Eighteen sealed servo drives of a battery cart stand together on one level floor between two cross beams 1,264.6 mm apart. Each drive weighs 2.4 kg, has a foot of 70 by 260 mm and two 6.6 mm holes 240 mm apart on its long axis, and must lift straight out through a hatch opening of 790 by 540 mm centred above, its long side running from beam to beam. Along both sides of the floor runs a cable tray whose inner foot, from 326 to 350 mm off the centreline, needs support at the same level. Air should pass between the drives; the cart jolts over floor joints, and 12 carts are built a year.

The hatch sets the layout. Two rows of nine drives at a pitch of 86 mm take 758 by 526 mm, so every drive lifts out through the 790 by 540 mm opening, with 16 mm of air between neighbours.

The floor is one flat plate, 1,264.6 mm long to meet both beams and 700 mm wide, so its edges come under the whole width of the trays' inner feet.

I take mild steel of 9.53 mm. Drives and plate weigh about 109 kg. Even simply supported, with the drives on the middle 758 mm of the span, that gives 18.5 MPa and a sag of about 3 mm, and with its ends welded to the beams it sags far less. The thickness also gives an M6 thread more than one and a half diameters, so the 36 holes are tapped straight into the plate. No nut has to be held from below, where nobody can reach with the cart on its wheels. Laser cutting gives the outline, and a jig places the threads.

CAD program (build123d, mm):

```python
"""Servo carrier. Spans between two cross beams, under the feet of both cable trays."""

from build123d import *

PLATE = 25.4
SKIN = 9.53
WELL = 645
WELL_IN = WELL - PLATE / 2
CARRIER_L = 700
SERVO_L = 220
SERVO_EAR = 10
SERVO_PITCH = 86
SERVO_Y = 133


def span(x0, x1, y0, y1, r=0):
    """A rectangle between limits."""
    with BuildSketch(mode=Mode.PRIVATE) as s:
        with Locations(((x0 + x1) / 2, (y0 + y1) / 2)):
            RectangleRounded(abs(x1 - x0), abs(y1 - y0), r) if r else Rectangle(abs(x1 - x0), abs(y1 - y0))
    return s.sketch


SERVO_EARS = [(0, s * (SERVO_L / 2 + SERVO_EAR)) for s in (-1, 1)]
SERVO_SCREWS = [(k * SERVO_PITCH, s * SERVO_Y + y) for s in (-1, 1) for k in range(-4, 5) for _, y in SERVO_EARS]

with BuildPart() as p:
    extrude(span(-WELL_IN, WELL_IN, -CARRIER_L / 2, CARRIER_L / 2), amount=SKIN / 2, both=True)
    with Locations(*SERVO_SCREWS):
        Hole(6 / 2)

result = p.part
```
